- Holds two stepper motors in a plate washer: one drives a rack, the other a lift spindle.
- Datum (mm): housing's rear corner at bench level; x across, y forward, z up.
- Floor at z 9.5, with plain M3 holes at x 116, y 148/196/244.
- Both motors: 22 mm collar, M3 threads on a 31 mm square. Rack motor: face x 103, axis y 216, z 62, shaft toward +x. Lift motor: face z 70, axis x 79, y 157, shaft up.
- Rack guide on the shaft side: M3 threads y 212/220, z 87.
- Light barriers, M3 threads: y 246, z 66/86; and x 69/89, y 184, above the lift motor.
- To clear: cross beam, y 117–137, up to z 25.5; upright 12 mm rod at (88,127).
- Loads: 157 N down on the lift spindle when someone leans on the machine; 29 N rack pull.
- 1,000 a year; no press tools.

One motor needs an upright face and the other a level one, so a single sheet is bent into a web, a shelf and a foot. It is 2 mm stainless 304, laser-cut and bent on a brake, which needs no press tool.

The rack motor and the rack guide share the flat web. Their distance, which sets the tooth mesh, is therefore cut by the laser and does not depend on a bend.

The lift motor hangs under the shelf, 25 mm from the middle of the web. 157 N x 25 mm = 3.9 N m on a section 76 mm wide and 2 mm thick (51 mm³) gives about 77 MPa, which 304 carries.

The web is cut away over the cross beam, with 0.5 mm of air above it and 1 mm in front. The rod passes through a 12.3 mm hole in the shelf. A 2 mm relief ends the shelf's bend where the web continues upward. The foot has three 4.2 mm holes for pressed-in nuts, so its screws come from under the floor.

CAD program (CadQuery, mm):

```python
"""Drive frame. ."""

import math

import cadquery as cq

M3 = 3.4
CLINCH = {3: 4.2, 4: 5.4}  # holes for self-clinching nuts and standoffs
THIN, THICK = 1.5, 2  # sheet
FOOT_H = 8
FLOOR_Z = FOOT_H + THIN
WEB_X, SHELF_Z = 103, 72
MOTOR_HOLES = [(u, v) for u in (-15.5, 15.5) for v in (-15.5, 15.5)]
FRAME_FEET = [(WEB_X + 13, y) for y in (148, 196, 244)]
MODULE = 1
TEETH = 18
PINION_Y = 216
PINION_Z = 62
RACK_Z = PINION_Z + MODULE * TEETH / 2
GUIDE_HOLES = [(PINION_Y + y, 87) for y in (-4, 4)]
SPINDLE = (WEB_X - 24, 157)
ROD = (WEB_X - 15, 127)
ROD_FOOT = 12
LIFT_EYE, RACK_EYE, EYE_HOLES = (SPINDLE[0], 184), (246, RACK_Z + 5), (-10, 10)
BEAM_W = 20
BEAM_H = 16


def holes(d, points, plane, origin, t):
    """Cutters for round holes through a sheet that starts at the origin."""
    return cq.Workplane(plane, origin=origin).pushPoints(points).circle(d / 2).extrude(t)


def flange(x, z, y0, y1, way, t, length, r=3):
    """A bend of inside radius t about the line at x, z, and its flange: towards +X below the line (way 1) or -X above it (way -1)."""
    a, b, c = way * t, way * 2 * t, math.sqrt(0.5)
    return (
        cq.Workplane("XZ", origin=(x, y1, z))
        .moveTo(-b, 0)
        .threePointArc((-b * c, -b * c), (0, -b))
        .lineTo(way * length, -b)
        .lineTo(way * length, -a)
        .lineTo(0, -a)
        .threePointArc((-a * c, -a * c), (-a, 0))
        .close()
        .extrude(y1 - y0)
        .edges("|Z")
        .edges(">X" if way > 0 else "<X")
        .fillet(r)
    )


t, x, (y0, y1, step) = THICK, WEB_X + THICK, (115, 254, 191)
low, shelf, heel, arch = FLOOR_Z + 2 * t, SHELF_Z - 2 * t, ROD[1] + BEAM_W / 2 + 1, FLOOR_Z + BEAM_H + 0.5

web = (
    cq.Workplane("YZ", origin=(WEB_X, 0, 0))
    .polyline([
        (heel, low), (y1, low), (y1, 92), (step + t, 92), (step + t, shelf - 1),
        (step, shelf - 1), (step, shelf), (y0, shelf), (y0, arch), (heel, arch),
    ])
    .close()
    .extrude(t)
    .edges("|X and >Z")
    .fillet(2)
    .edges(cq.selectors.NearestToPointSelector((WEB_X + t / 2, y0, arch)))
    .fillet(2)
)

frame = (
    web
    .union(flange(x + t, low, heel, y1, 1, t, 15))
    .union(flange(WEB_X - t, shelf, y0, step, -1, t, 44))
)

# foot
frame = frame.cut(holes(CLINCH[3], FRAME_FEET, "XY", (0, 0, FLOOR_Z), t))

# web
web_origin = (WEB_X, 0, 0)
web_screws = (
    GUIDE_HOLES
    + [(PINION_Y + y, PINION_Z + z) for y, z in MOTOR_HOLES]
    + [(RACK_EYE[0], RACK_EYE[1] + z) for z in EYE_HOLES]
)
frame = (
    frame
    .cut(holes(22.2, [(PINION_Y, PINION_Z)], "YZ", web_origin, t))  # NEMA 17
    .cut(holes(M3, web_screws, "YZ", web_origin, t))
)

# shelf
shelf_origin = (0, 0, SHELF_Z - t)
shelf_screws = (
    [(SPINDLE[0] + u, SPINDLE[1] + v) for u, v in MOTOR_HOLES]
    + [(LIFT_EYE[0] + u, LIFT_EYE[1]) for u in EYE_HOLES]
)
frame = (
    frame
    .cut(holes(22.2, [SPINDLE], "XY", shelf_origin, t))
    .cut(holes(M3, shelf_screws, "XY", shelf_origin, t))
    .cut(holes(ROD_FOOT + 0.3, [ROD], "XY", shelf_origin, t))
)

result = frame
```
